A motor lowers the head of a benchtop rotary evaporator, hood included, by up to 150 mm over a fixed column, and an adjustable stop in the hood has to end that descent anywhere from 28 to 148 mm by tripping a switch. Measured forward from the inner face of the hood's 3 mm rear wall, the column's 2.5 mm back wall begins at 10 mm and the switch's 3 mm plunger is centred at 15.7 mm; it stands 4 mm above the column and trips after 1 mm. The rear wall has an upright slot, 5.6 × 138.5 mm, whose top is 31 mm above the column when the head is fully down; the setting is made and read from behind without tools, the space inside is 39 mm wide and 28 mm deep, a failed switch means landing with up to 175 N, and we need 2,000 a year.

The stop has to reach from the rear wall over the column, yet be set from outside. Two folds in 2 mm galvanised sheet, laser-cut, do both. The plate is 24 mm wide and 30 mm high. Its foot runs 19 mm forward, past the plunger's far edge at 17.2 mm.

The tab is folded the other way, through the slot. At 5 mm wide it keeps the plate from turning while the screw is tightened, and it stands 4 mm out as a pointer. A 6.4 mm hole takes an M5 clinch nut for a knurled screw in the same slot, 16 mm below the tab's top. That leaves 138.5 − 16 − 2.5 = 120 mm of adjustment.

A landing bends the plate most beside the nut's hole: 175 × 10.25 / 11.7 = 153 MPa. Whether this soft sheet keeps its shape, and the hand-tightened screw its grip, is to be tested.

The part in OpenSCAD (millimetres):

```openscad
// Depth stop. Its foot reaches over the column; its tab runs in the slot of the hood's back and points out the setting.

$fn = 96;

DEPTH_W = 24;
DEPTH_H = 30;
DEPTH_T = 2;
DEPTH_SCREW = 14;
DEPTH_FOOT = 19;
DEPTH_TAB = 7;
DEPTH_TAB_W = 5;
DEPTH_NUT = 6.4;

t = DEPTH_T;
high = DEPTH_H;
eps = 0.01;

// Points of an arc around c, from angle a to angle b.
function arc(c, r, a, b, n = $fn / 4) =
    [for (i = [0 : n]) let (w = a + (b - a) * i / n) c + r * [cos(w), sin(w)]];

// The bent strip, seen from the side: (y, z).
module section() {
    low_bend = [-2 * t, 2 * t];
    high_bend = [t, high - 2 * t];
    polygon(concat(
        [[-DEPTH_FOOT, 0]],
        arc(low_bend, 2 * t, -90, 0),
        arc(high_bend, t, 180, 90),
        [[DEPTH_TAB, high - t], [DEPTH_TAB, high]],
        arc(high_bend, 2 * t, 90, 180),
        arc(low_bend, t, 0, -90),
        [[-DEPTH_FOOT, t]]
    ));
}

difference() {
    rotate([90, 0, 90])
        linear_extrude(DEPTH_W, center = true)
            section();

    // Beside the tab
    for (side = [-1, 1])
        translate([side * (DEPTH_W + DEPTH_TAB_W) / 2, 0, high - 3 * t / 2 + eps / 2])
            cube([DEPTH_W, 20, 3 * t + eps], center = true);

    // Screw hole
    translate([0, -t / 2, DEPTH_SCREW])
        rotate([-90, 0, 0])
            cylinder(d = DEPTH_NUT, h = t + 2 * eps, center = true);
}
```
